Close the top of an aluminium electronics case on a harvester head, 120 a year. The case measures 120 x 264 mm outside. Its rim is 9 mm wide and has eight M4 threads, 9 mm deep, at 55 mm either side of the centre and at 46 and 125 mm towards each end. A 2 mm rubber gasket, 122 x 266 mm outside, lies between and is to be squeezed to 1.6 mm. The closure carries no load besides the gasket's push, but sees rain, oil mist and frost under a sheet hood, and must come off with a hand tool.

Nothing bears on this lid but the gasket, so a flat sheet will do. It is laser cut from 6 mm aluminium 5052-H32 and anodised; the same metal as the case avoids a galvanic pair in the wet.

The outline is 122 x 266 mm with 3 mm corners, flush with the gasket and 1 mm over the case along each side, so the case's sides stay covered when the lid sits off by the 0.25 mm that its holes allow. Eight 4.5 mm holes clear the screws. An M4x16 passes 6 mm of lid and 1.6 mm of gasket and enters the rim by 8.4 of its 9 mm.

Along the sides the screws stand 79 to 92 mm apart, but 110 mm across the ends. There a thin lid bows most and presses the gasket least, so sealing at the ends is to be tested. Even soft rubber with a modulus of 2 MPa pushes back with 0.4 MPa at a squeeze of 0.4 mm, which is 3.6 N per mm along the 9 mm rim. A 40 mm wide strip of 3 mm sheet would bow 1.1 mm under that over 110 mm, and as the push eases with the bow, only about 0.1 mm of squeeze would be left mid-end. So the lid is of 6 mm sheet, which bows an eighth as much and keeps about 0.3 mm over rubber that soft. But solid rubber can hardly spread between lid and rim, and may push several times as hard, which would bow even this sheet too far. So the gasket's designer is asked for closed-cell nitrile rubber, still 2 mm thick, which pushes back with only about 0.1 MPa at this squeeze: the 6 mm sheet then bows 0.03 mm and keeps over 0.35 mm. A gasket that soft doesn't stop the screws, so each is turned just over half a turn past first touch, which is 0.4 mm at M4's pitch of 0.7 mm, and is held by medium thread locker.

The model, in build123d, which leaves out the gasket and screws:

```python
"""Computer lid."""

from build123d import *

CASE = (120, 264, 44)
LID_T = 6  # thinner sheet bows off the gasket between the end screws
LID_SCREWS = [(x, y) for x in (-55, 55) for y in (-125, -46, 46, 125)]
CLEAR = {3: 3.4, 4: 4.5, 5: 5.5, 6: 6.6, 8: 9, 10: 11, 12: 13.5, 16: 17.5}
CUT = Mode.SUBTRACT


def holes(points, diameter):
    """Round holes in the sketch in hand."""
    with Locations(*points):
        Circle(diameter / 2, mode=CUT)


with BuildPart() as piece:
    with BuildSketch():
        RectangleRounded(CASE[0] + 2, CASE[1] + 2, 3)
        holes(LID_SCREWS, CLEAR[4])
    extrude(amount=LID_T)

result = piece.part
```
